Two lithium cells ride on a robot's back. Design the floor that holds them, with their contacts, inside a screwed-on cover.

Datum: middle of the cover's rim plane; z away from the robot. The mounting plate lies at z = -3 mm.
- M4 bolts to the plate at (±24, -5.5); heads 2.8 mm high.
- Cells 18.4 mm across, up to 70 mm long, axes along x at y = ±9.5, z = 14.3 mm.
- Four sheet contacts 0.4 mm thick, faces at x = ±39.2 mm, each with a 2.2 x 5 mm tapping screw at x = ±42.8 mm. Springs push on them with up to 10.7 N.
- The cover's opening is 90.8 x 41.8 mm, its inner roof at z = 25.9 mm. Two 2.9 x 9.5 mm tapping screws enter through the roof at x = ±41.5, y = 0.
- A 3 mm lead leaves at x = -20 through the cover's lower side.

The lead gets tugged, and the cover must go on only one way round. 5,000 a year.

So many supports on one floor suit a moulding; ABS is tough and takes tapping screws well. The floor is 90.4 x 41.4 x 2 mm, 0.2 mm inside the cover all round.

Ribs at x = ±15 mm are cut to the cells' radius and cradle them. The springs' 10.7 N acts 12.3 mm above the floor, which would fold a thin contact. Two ribs, 1.6 mm thick and 5.4 mm long, therefore back each one: 132 N·mm on 15.6 mm³ is 8.5 MPa. A low rib between the cells stops the floor from bowing.

The bolts' heads sink through the floor onto 12 mm feet, which leaves 2.3 mm under the cells. The feet and the contact screws' bosses reach down to the plate.

Two 6.5 mm posts rise to the roof for the cover's screws. They are hollowed from below so that they don't sink.

A fork with a 2.5 mm gap grips the 3 mm lead. That alone is too weak for a tug: a soft jacket squeezed by 0.5 mm presses on each prong with about 2 N per mm, which over 4 mm, at a friction of 0.5, holds only some 8 N. Beyond that the soldered joints would take the pull. So the lead's jacket runs 5 mm past the fork, with a 2.5 mm wide cable tie pulled tight round it there, which can't pass the gap. The tie's head is some 5 mm square and 3.5 mm high, and beside the lead it would stand 1 mm into the cell. It therefore hangs under the lead, in a 6 x 5.4 mm window in the floor, 1.5 mm clear of the plate, and the window's edge takes the tug. The lead lies on the floor, so the strap over it passes 0.2 mm under the cell. The tie is tightened and trimmed before the lead is pressed into the fork.

The fork stands in a notch on one side of the cover only, so a cover turned round won't close. The cover's designer is asked for that notch, 6.9 mm wide and 7.9 mm high.

The model, in FreeCAD:

```python
"""Battery tray. Floor, feet, cell saddles, ribs behind the contacts and two screw bosses. The lead's fork stands in the case's notch, and stops a case that is turned round."""

import math
import FreeCAD as App
import Part
from FreeCAD import Vector

SIDES = (-1, 1)
DRAFT, LEAST_DRAFT = 1, 0.6
GRID = 8
HOLE = 4.2
SHELL_PLAY = 0.2
WALL = 1.6
TAP_PILOT = 1.8
BOX_BOLT_X = 3 * GRID
BOX_BOLT_Y = -3 * GRID
BOX_W = 94
BOX_H = 45
BOX_D = 27.5
BOX_Y = -18.5
BOX_FOOT = 3
BOX_FLOOR = 2
RIB_X = 15
RIB_T = 1.4
LEAD_X = -20
FOOT_D, HEAD_POCKET_D, PILOT_BOSS_D = 12, 8.6, 4.8
LID_SCREW_X = 41.5
LID_SCREW_L = 9.5
LID_PILOT = 2.3
LID_BOSS_D = 6.5
LID_BOSS_CORE = 3.6
LEAD_Y = -18.5
FORK_GAP = 2.5
FORK_T = 2
FORK_H = 7.5
TIE_WAY_W, TIE_WAY_Y = 6, (-18.2, -12.8)  # window inside the fork: the head of the lead's cable tie hangs in it, clear of the cell
CELL_D, CELL_L, CELL_Y, CELL_Z = 18.4, 68, 9.5, 14.3  # protected 18650 cells; the contacts take any from 65 to 70 long
COIL_L = 9.5
LEAF_T = 0.4
LEAF_SCREW = 3.6
DIMPLE_H = 0.9
LEAF_X = (DIMPLE_H + CELL_L + COIL_L) / 2  # the plates' faces
BACKING_Y, BACKING_TOP, KEEL_TOP = 4, 19, 8  # two ribs behind each plate, and one between the cells that keeps the coils from bowing the floor


def outline(x0, x1, y0, y1, z, radius=0):
    """A rectangle's wire at height z, with round corners if it has a radius."""
    if not radius:
        return Part.makePolygon([Vector(x0, y0, z), Vector(x1, y0, z), Vector(x1, y1, z), Vector(x0, y1, z), Vector(x0, y0, z)])
    r = radius
    return Part.Wire([
        Part.makeLine(Vector(x0 + r, y0, z), Vector(x1 - r, y0, z)),
        Part.makeCircle(r, Vector(x1 - r, y0 + r, z), Vector(0, 0, 1), 270, 360),
        Part.makeLine(Vector(x1, y0 + r, z), Vector(x1, y1 - r, z)),
        Part.makeCircle(r, Vector(x1 - r, y1 - r, z), Vector(0, 0, 1), 0, 90),
        Part.makeLine(Vector(x1 - r, y1, z), Vector(x0 + r, y1, z)),
        Part.makeCircle(r, Vector(x0 + r, y1 - r, z), Vector(0, 0, 1), 90, 180),
        Part.makeLine(Vector(x0, y1 - r, z), Vector(x0, y0 + r, z)),
        Part.makeCircle(r, Vector(x0 + r, y0 + r, z), Vector(0, 0, 1), 180, 270),
    ])


def block(x0, x1, y0, y1, z0, z1, radius=0, taper=0):
    """A rectangle at z0, extruded to z1; taper narrows it on the way."""
    x0, x1 = sorted((x0, x1))
    base = outline(x0, x1, y0, y1, z0, radius)
    if not taper:
        return Part.Face(base).extrude(Vector(0, 0, z1 - z0))
    inset = abs(z1 - z0) * math.tan(math.radians(taper))
    end = outline(x0 + inset, x1 - inset, y0 + inset, y1 - inset, z1, radius - inset if radius else 0)
    return Part.makeLoft([base, end], True, True)


def post(x, y, d, z0, z1, draft):
    """A round post, d across at z0, that narrows toward z1 by its draft."""
    narrow = d - 2 * abs(z1 - z0) * math.tan(math.radians(draft))
    low, high = (d / 2, narrow / 2) if z1 > z0 else (narrow / 2, d / 2)
    return Part.makeCone(low, high, abs(z1 - z0), Vector(x, y, min(z0, z1)))


BOX_TRAY_X, BOX_TRAY_Y = BOX_W / 2 - WALL - SHELL_PLAY, BOX_H / 2 - WALL - SHELL_PLAY


def boss_core(side):
    """Hollows a lid screw's boss from below, up to a floor under its pilot hole."""
    return post(side * LID_SCREW_X, 0, LID_BOSS_CORE, 0, BOX_D - 2 * WALL - LID_SCREW_L, LEAST_DRAFT)


def head_pocket(side):
    """Sinks a bolt's head into the floor, clear of the cell above it."""
    return post(side * BOX_BOLT_X, BOX_BOLT_Y - BOX_Y, HEAD_POCKET_D, BOX_FLOOR, 0, DRAFT)


x, y, fork, roof = BOX_TRAY_X, BOX_TRAY_Y, FORK_GAP / 2 + FORK_T, BOX_D - WALL
tray = block(-x, x, -y, y, 0, BOX_FLOOR, 1)
solids = [
    block(LEAD_X - fork, LEAD_X + fork, -BOX_H / 2, LEAD_Y, 0, BOX_FLOOR),
    block(-LID_SCREW_X, LID_SCREW_X, -RIB_T / 2, RIB_T / 2, BOX_FLOOR, KEEL_TOP, taper=LEAST_DRAFT),
]
cuts = [block(LEAD_X - TIE_WAY_W / 2, LEAD_X + TIE_WAY_W / 2, *TIE_WAY_Y, BOX_FLOOR, 0, 1, DRAFT)]
for side in SIDES:
    solids.append(block(side * RIB_X - RIB_T / 2, side * RIB_X + RIB_T / 2, 1 - y, y - 1, BOX_FLOOR, CELL_Z - 3, taper=LEAST_DRAFT))
    solids.append(block(LEAD_X + side * FORK_GAP / 2, LEAD_X + side * fork, -BOX_H / 2, LEAD_Y, BOX_FLOOR, FORK_H, taper=DRAFT))
    for rib in (k * CELL_Y + j * BACKING_Y for k in SIDES for j in SIDES):
        solids.append(block(side * (LEAF_X + LEAF_T), side * (x - SHELL_PLAY), rib - WALL / 2, rib + WALL / 2, BOX_FLOOR, BACKING_TOP, taper=LEAST_DRAFT))
    solids.append(block(side * LID_SCREW_X - RIB_T / 2, side * LID_SCREW_X + RIB_T / 2, BACKING_Y - CELL_Y, CELL_Y - BACKING_Y, BOX_FLOOR, BACKING_TOP, taper=LEAST_DRAFT))
    solids.append(post(side * LID_SCREW_X, 0, LID_BOSS_D, BOX_FLOOR, roof, LEAST_DRAFT))
    cuts += [post(side * LID_SCREW_X, 0, LID_PILOT, roof, roof - LID_SCREW_L, LEAST_DRAFT), boss_core(side), head_pocket(side)]
    for u, v, outer, hole in [(BOX_BOLT_X, BOX_BOLT_Y - BOX_Y, FOOT_D, HOLE + SHELL_PLAY)] + [(LEAF_X + LEAF_SCREW, k * CELL_Y, PILOT_BOSS_D, TAP_PILOT) for k in SIDES]:
        solids.append(post(side * u, v, outer, 0, -BOX_FOOT, DRAFT))
        cuts.append(post(side * u, v, hole, -BOX_FOOT, BOX_FLOOR, LEAST_DRAFT))
    cuts.append(Part.makeCylinder(CELL_D / 2, 2 * (RIB_X + RIB_T), Vector(-RIB_X - RIB_T, side * CELL_Y, CELL_Z), Vector(1, 0, 0)))

tray = tray.multiFuse(solids).removeSplitter()
for tool in cuts:
    tray = tray.cut(tool)

result = tray.removeSplitter()
Part.show(result)
```
